Idle front wheels on an indoor robot each turn on two 6 × 13 × 5 mm ball bearings, and need a fixed axle standing out from the body's side, 200 a year. Measured outward from the wall's face, the bearings sit at the two ends of the wheel's hub, which runs from 4 to 28.5 mm, and a nose on the body, ending at 3.8, meets the inner ring, whose land is 8.2 mm across. Along the axis the body has a socket 6.2 mm wide with its floor at −8.5 and an M3 nut beyond it at −11.5; the wheel can land with 63 N at 22.5 mm, must turn freely with a little end play, and can only be fitted from outside.

Access from outside only, with a nut on the axis, points to a sleeve with a bolt through it. The axle is turned from 304 stainless, which doesn't rust indoors. An M3 × 45 countersunk bolt draws it into the socket, against a 0.5 mm shim on the socket's floor.

The journal is 5.98 mm, so it slips through the bearings. Bored 3.2 mm, it has a section modulus of 19.3 mm³. The load acts 18.7 mm beyond the nose, and 63 × 18.7 / 19.3 = 61 MPa, against a yield near 200.

The shoulder lies at 28.7 mm. Between it and the nose the wheel has 0.4 mm of end play, whatever the bolt's tightness. The shoulder is a step 8 mm across and 0.6 high, so it touches only the bearing's inner ring. Outside it, a head of 12 × 1.5 mm takes the bolt's countersink flush.

The model, in build123d:

```python
"""Stub axle."""

from build123d import *

UP = (Align.CENTER, Align.CENTER, Align.MIN)
ADD, CUT = Mode.ADD, Mode.SUBTRACT
SUNK_HEAD = 6.72
BEARING_686 = (6, 8.2, 10.8, 13, 5)
OMNI_HUB = (4, 28.5)
END_PLAY, SHAFT_IN, SHAFT_STEP, SHAFT_HEAD = 0.4, 8, (8, 0.6), (12, 1.5)
SHAFT_D = BEARING_686[0] - 0.02  # slips through the inner rings, which stand still under the load
SHAFT_SHOULDER = OMNI_HUB[1] + END_PLAY / 2
SHAFT_END = SHAFT_SHOULDER + SHAFT_STEP[1] + SHAFT_HEAD[1]
SHAFT_BORE, SHAFT_CHAMFER = 3.2, 0.4


def rod(d, z0, z1, at=((0, 0),), mode=ADD):
    with Locations(*[(x, y, z0) for x, y in at]):
        Cylinder(d / 2, z1 - z0, align=UP, mode=mode)


def turned(*profile, mode=ADD):
    """A profile of (radius, z) revolved about Z."""
    with BuildSketch(Plane.XZ) as section:
        Polygon(*profile, align=None)
    revolve(section.sketch, Axis.Z, mode=mode)


def shaft_profile():
    """The stub axle's outside, as (radius, z), from its inner end to its head."""
    r, step, head, c = SHAFT_D / 2, SHAFT_STEP[0] / 2, SHAFT_HEAD[0] / 2, SHAFT_CHAMFER
    under = SHAFT_SHOULDER + SHAFT_STEP[1]
    return [(r - c, -SHAFT_IN), (r, c - SHAFT_IN), (r, SHAFT_SHOULDER), (step, SHAFT_SHOULDER), (step, under), (head, under), (head, SHAFT_END - c), (head - c, SHAFT_END)]


with BuildPart() as axle:
    turned((0, -SHAFT_IN), *shaft_profile(), (0, SHAFT_END))
    rod(SHAFT_BORE, -SHAFT_IN, SHAFT_END, mode=CUT)
    turned((0, SHAFT_END - SUNK_HEAD / 2), (SUNK_HEAD / 2, SHAFT_END), (0, SHAFT_END), mode=CUT)

result = axle.part
```
